- Fixed rear cover of a benchtop analyzer; a visor turns back under it.
- Datum: deck z = 0, machine's middle x = 0, visor's pivot y = 0, rear positive.
- The deck is flat to x = ±241 and y = 234; the base is 530 wide. Cupboards hang at z = 306.
- The visor turns about z = 19 with radius 205. Shut, its rear edge stays under the hood's front and reaches x = ±234.8 up to z = 180. Its pivot heads reach x = ±240 and should be covered.
- When open, its handle stops against the hood's front edge at y = -14, between z = 224 and 254, with up to 30 N rearward.
- Two brackets with M4 nuts at y = 96, z = 10 touch the hood's inside at x = ±244.5 and lean inward by 3°.
- Flame-retardant; wiped with disinfectant.
- 400 a year; little money for tools.

A shell almost half a metre wide, at 400 a year and with little tool money, is work for vacuum forming: ABS V0 over one simple tool. It is formed with a closed front, which is then routed off. With that front, the tool's 0.43 m² are drawn from a footprint of 0.14 m², so 3 mm sheet would end near 1 mm, not at the even 3 mm drawn here. It takes 6 mm sheet, which leaves about 2 mm on average and less at the foot; the inside lies on the tool and keeps its sizes.

The sides lean in by 2.5° and the back by 4°, so it comes off the tool. Edges of R50 and a back of R95 keep the sheet from thinning at corners. Inside, the top is at z = 233, 9 over the visor. At the sides, a lean of 3° like the brackets' would leave the shut visor's rear edge only 0.8 at z = 180, and two formed parts of this width can vary by about 1 a side, so they might rub. The 2.5°, with the same place at the brackets, leaves 2.3. The brackets' 3° is 0.5° off, which is under 0.1 at 10 from the screw, and the screw draws the sheet flat. The routed edge curves forward to y = -57 at the foot and covers the pivots.

Three beads, 7 high, stiffen the flat top. A 30 N push at the front edge tips the hood about its rear foot: 30 x 233 / 130 = 54 N, or 27 N a screw, and 31 N with its half of the push. Even if the foot is drawn down to 1 mm, that is 31 / (4 x 1) = 8 MPa of bearing, a fifth of what ABS bears, so two screws do.

The model, in build123d:

```python
"""Hood. Here z counts from the bench, 144 below the deck; x and y are the brief's."""

import functools
import math
from build123d import *

WALL = 3
DECK_Z = 144
HOOD_Z, HOOD_TOP, HOOD_HALF, HOOD_REAR = DECK_Z + 0.2, 380, 247.9, 226  # at this half width the sides meet the brackets
HOOD_DRAFT, HOOD_LEAN, HOOD_EDGE_R, HOOD_BACK_R = 2.5, 4, 50, 95  # the draft is 0.5 less than the brackets' lean, for room beside the shut visor
HOOD_TIP, HOOD_MOUTH, HOOD_KNEE = -58, -14, 310
HOOD_RIBS, RIB_HALF, RIB_WIDTH, RIB_HEIGHT = (27, 72, 117), 186, 38, 7
HOOD_SCREW_Y, HOOD_SCREW_RISE = 96, 10
UP = (0, 0, 1)
RIGHT = (1, 0, 0)
REAR = (0, 1, 0)
SUBTRACT, INTERSECT = Mode.SUBTRACT, Mode.INTERSECT
BASE = (Align.CENTER, Align.CENTER, Align.MIN)
CLEAR = {2.5: 2.9, 3: 3.4, 4: 4.5, 5: 5.5}


def tan(degrees):
    return math.tan(math.radians(degrees))


def sin(degrees):
    return math.sin(math.radians(degrees))


def cos(degrees):
    return math.cos(math.radians(degrees))


def level(z):
    return Plane.XY.offset(z)


def across(x):
    """The plane at x, with y and z as its coordinates."""
    return Plane.YZ.offset(x)


def facing(y):
    """The plane at y, with x and z as its coordinates; it looks to the front."""
    return Plane.XZ.offset(-y)


def aim(point, way=UP, x=None):
    """The place at a point whose z axis looks along way."""
    return Plane(point, x or (REAR if abs(way[0]) > 0.9 else RIGHT), way).location


def patch(u0, u1, v0, v1, r=0, on=Plane.XY):
    """A rectangle between two corners, as a sketch."""
    with BuildSketch(on) as sketch:
        with Locations(((u0 + u1) / 2, (v0 + v1) / 2)):
            RectangleRounded(abs(u1 - u0), abs(v1 - v0), r) if r else Rectangle(abs(u1 - u0), abs(v1 - v0))
    return sketch.sketch


def outline(corners, on=Plane.XY):
    """A polygon of (u, v) or (u, v, corner radius), as a sketch."""
    points = [corner[:2] for corner in corners]
    clockwise = sum((b[0] - a[0]) * (b[1] + a[1]) for a, b in zip(points, points[1:] + points[:1])) > 0
    with BuildSketch(on) as sketch:
        Polygon(*(points[::-1] if clockwise else points), align=None)
        for u, v, *radius in corners:
            if radius and radius[0]:
                fillet(sketch.vertices().sort_by_distance((u, v))[0], radius[0])
    return sketch.sketch


def boss(points, way, d, length, mode=Mode.ADD):
    with Locations(*[aim(point, way) for point in points]):
        Cylinder(d / 2, length, align=BASE, mode=mode)


def bore(points, way, d, depth):
    boss(points, way, d, depth, SUBTRACT)


def hood_half(z):
    return HOOD_HALF - (z - HOOD_Z) * tan(HOOD_DRAFT)


@functools.cache
def hood_form(wall=0, front=HOOD_TIP, skirt=0):
    """The hood as a solid; with wall, its inside, which is the forming tool."""
    top, foot = HOOD_TOP - wall, HOOD_Z - skirt
    with BuildPart() as form:
        rear = [HOOD_REAR - wall - (z - HOOD_Z) * tan(HOOD_LEAN) for z in (foot, top)]
        extrude(outline([(front, foot), (rear[0], foot), (rear[1], top, HOOD_BACK_R - wall), (front, top)], across(0)), HOOD_HALF + 5, both=True)
        extrude(outline([(s * (hood_half(z) - wall), z) for s, z in ((1, foot), (1, top + 1), (-1, top + 1), (-1, foot))], facing(0)), 300, both=True, mode=INTERSECT)
        fillet([e for e in form.edges() if abs(e.center().X) > 200 and e.center().Y > front + 1 and e.center().Z > foot + 1], HOOD_EDGE_R - wall)
        for y in HOOD_RIBS:
            add(hood_rib(y, wall))
    return form.part


def hood_rib(y, wall):
    """A low bead with sloping flanks across the hood's top."""
    slope, sunk = 50, 2
    shift = wall * (1 - sin(slope)) / cos(slope)
    with BuildPart() as rib:
        half = RIB_WIDTH / 2 + sunk * tan(slope) - shift
        reach = RIB_HALF + sunk * tan(slope) - shift
        extrude(patch(-reach, reach, y - half, y + half, half - 3, level(HOOD_TOP - wall - sunk)), RIB_HEIGHT + sunk, taper=slope)
        fillet(rib.edges().group_by(Axis.Z)[-1], 7 - wall)
    return rib.part


def hood_mouth():
    """What is routed off the hood's front, seen from the side."""
    with BuildSketch(Plane.YZ) as mouth:
        with BuildLine():
            TangentArc((HOOD_MOUTH, HOOD_KNEE), (HOOD_TIP + 1, HOOD_Z), tangent=(0, -1))
            Polyline((HOOD_TIP + 1, HOOD_Z), (HOOD_TIP - 20, HOOD_Z), (HOOD_TIP - 20, HOOD_TOP + 20), (HOOD_MOUTH, HOOD_TOP + 20), (HOOD_MOUTH, HOOD_KNEE))
        make_face()
    return mouth.sketch


def hood_screw(side):
    """The seat of a side screw on the hood, and the way that its head looks."""
    z = DECK_Z + HOOD_SCREW_RISE
    return (side * hood_half(z), HOOD_SCREW_Y, z), (side * cos(HOOD_DRAFT), 0, sin(HOOD_DRAFT))


with BuildPart() as hood:
    add(hood_form())
    add(hood_form(WALL), mode=SUBTRACT)
    extrude(hood_mouth(), HOOD_HALF + 1, both=True, mode=SUBTRACT)
    for seat, way in map(hood_screw, (-1, 1)):
        bore([Vector(seat) - Vector(way) * 5], way, CLEAR[4], 8)

result = hood.part
```
